In a drone's direct-drive motor, 400,000 a year, this shaft carries the rotor in two ball bearings of 3 mm bore. Heights count up from the lower bearing's underside: the inner rings lie at 0 to 3 and 8 to 11 mm, the rotor's top is pressed on at 11 to 14.1 mm in a 2.98 mm hole, and above it the propeller's hub centres on the shaft in a blind 3.1 mm hole that ends at 17 mm; below 0 come a 0.2 mm shim and a 0.6 mm retaining clip to DIN 6799, size 2.3. It turns at up to 11,000 rpm with 35 mN m and 2.7 N of lift, outdoors, and if one blade breaks off, the other pulls sideways with about 88 N at 17.3 mm.

The broken blade is the case that loads this shaft hardest. With 88 N acting 7.8 mm above the middle of the upper bearing, a 3 mm shaft bends at 690 N mm / 2.65 mm³ = 260 MPa. Hardened 420 stainless carries that well and resists rust.

It is turned from bar, hardened, then ground centreless along its length. One diameter, 3.002 mm, serves everywhere: a light press in the bearings' inner rings, and a firm one in the rotor's 2.98 mm hole. Without a shoulder it can be ground in one pass, and a fixture sets the depth when it is pressed in.

The clip's groove is 2.3 mm across and 0.65 mm wide, just below the shim, and keeps the rotor from lifting out. The shaft ends 1.8 mm below the bearing, and at 16.6 mm on top, 0.4 mm short of the hub's blind end. Both ends are chamfered to enter their bores.

The part in CadQuery (millimetres):

```python
"""Motor shaft. The lower bearing's underside, from which the heights count, lies at z = -3.8."""

import cadquery as cq

SHAFT_FIT = 3.002
SHAFT_ENDS = (-5.6, 12.8)
CLIP_Z = -4.6
CLIP_GROOVE = 2.3

r, (foot, top) = SHAFT_FIT / 2, SHAFT_ENDS
result = (
    cq.Workplane("XZ")
    .polyline([
        (0, foot),
        (r - 0.2, foot),
        (r, foot + 0.2),
        (r, CLIP_Z - 0.05),
        (CLIP_GROOVE / 2, CLIP_Z - 0.05),
        (CLIP_GROOVE / 2, CLIP_Z + 0.6),
        (r, CLIP_Z + 0.6),
        (r, top - 0.3),
        (r - 0.3, top),
        (0, top),
    ])
    .close()
    .revolve(360, (0, 0, 0), (0, 1, 0))
)
```
